- Carries a tray gripper under a robot's tool flange.
- Datum: the flange's face. It has an 80 mm register, 8 deep, six M10 threads on a 125 mm circle at 30, 90, 150° and so on, and a 10 mm pin at 0°.
- The gripper's deck, 15 mm thick, lies 95 mm below. It is held by four M12 screws from underneath, on a 125 mm circle at 60, 120, 240 and 300°, and located by two 10 mm pins at 0 and 180°.
- An air hose of 10 mm and a lead of 8 mm come down the middle and must leave sideways, at 180°, above the deck.
- The adapter is fitted to the flange first, with a normal hexagon key.
- Load: 76 kg hanging, and up to 1,200 N m of twist.
- One per robot; 400 a year.

The adapter is a spool: a flange at each end and a neck between, turned from 6061-T6, drilled in a jig and anodised. Its weight counts against the payload, hence aluminium.

The top flange is 150 across and 14 thick, with a 6 mm spigot for the register. The foot is 160 across and 24 thick, which gives the M12 screws 22 mm of thread in aluminium. Both bolt circles are 125, so the foot has six 17.5 mm holes in line with the upper screws. Heads and key pass through them from below.

The neck is 80 mm, which leaves almost 14 mm beside those holes. With its 32 mm bore, 1,200 N m gives about 12 MPa of shear, before the effect of the side hole. That hole is 25 mm across, 55 mm below the datum, and lets both lines out side by side. The deck's pins are pressed into the foot.

CAD program (FreeCAD, mm):

```python
"""Tool adapter."""

import math
import FreeCAD as App
import Part
from FreeCAD import Vector

X, Z = Vector(1, 0, 0), Vector(0, 0, 1)
CLEARANCE = {10: 11}
SLIP = -0.05


def spaced(count, first=0):
    return [first + 360 * k / count for k in range(count)]


def round_about(z, circle, angles):
    return [Vector(circle / 2 * math.cos(math.radians(a)), circle / 2 * math.sin(math.radians(a)), z) for a in angles]


def through(spots, way, d, depth):
    return [Part.makeCylinder(d / 2, depth, p, way) for p in spots]


def drilled(spots, way, d, depth):
    """Blind holes with the point of the drill at the bottom."""
    point = d / 2 / math.tan(math.radians(59))
    return [Part.makeCylinder(d / 2, depth, p, way).fuse(Part.makeCone(d / 2, 0, point, p + way * depth, way))
            for p in spots]


DOWEL = (10, 24)
DOWEL_FIT = 0.03  # the hole that slips over the flange's pin is reamed so much over
DOWEL_SEAT = 9.98  # reamed where a small dowel or a diamond pin is pressed in
TOOL_CIRCLE = 125
NECK = 95
ADAPTER_FOOT = 24

# (r, z) up the outside and back down the bore, each outer corner chamfered
lead = 0.5
foot, neck, deck, spigot, bore = 160 / 2, 80 / 2, 150 / 2, (80 + SLIP) / 2, 32 / 2
foot_top = ADAPTER_FOOT - NECK
section = [
    (foot - lead, -NECK), (foot, -NECK + lead),
    (foot, foot_top - lead), (foot - lead, foot_top),
    (neck, foot_top), (neck, -14),
    (deck - lead, -14), (deck, -14 + lead),
    (deck, -lead), (deck - lead, 0),
    (spigot, 0), (spigot, 6 - lead), (spigot - lead, 6),
    (bore + lead, 6), (bore, 6 - lead),
    (bore, -NECK + lead), (bore + lead, -NECK),
]
points = [Vector(r, 0, z) for r, z in section]
profile = Part.Face(Part.makePolygon(points + points[:1]))
piece = profile.revolve(Vector(0, 0, 0), Z, 360)

holes = through(round_about(0, TOOL_CIRCLE, spaced(6, 30)), -Z, CLEARANCE[10], 15)
holes += through(round_about(0, TOOL_CIRCLE, [0]), -Z, DOWEL[0] + DOWEL_FIT, 16)
holes += through(round_about(-NECK, TOOL_CIRCLE, (60, 120, 240, 300)), Z, 12, ADAPTER_FOOT + 1)
holes += through(round_about(-NECK, TOOL_CIRCLE, spaced(6, 30)), Z, 17.5, ADAPTER_FOOT + 1)  # the flange's screws and their key pass here
holes += drilled(round_about(-NECK, TOOL_CIRCLE, spaced(2)), Z, DOWEL_SEAT, 13)
holes += through([Vector(-45, 0, -55)], X, 25, 41)  # the way into the neck, through one wall

result = piece.cut(holes)
Part.show(result)
```
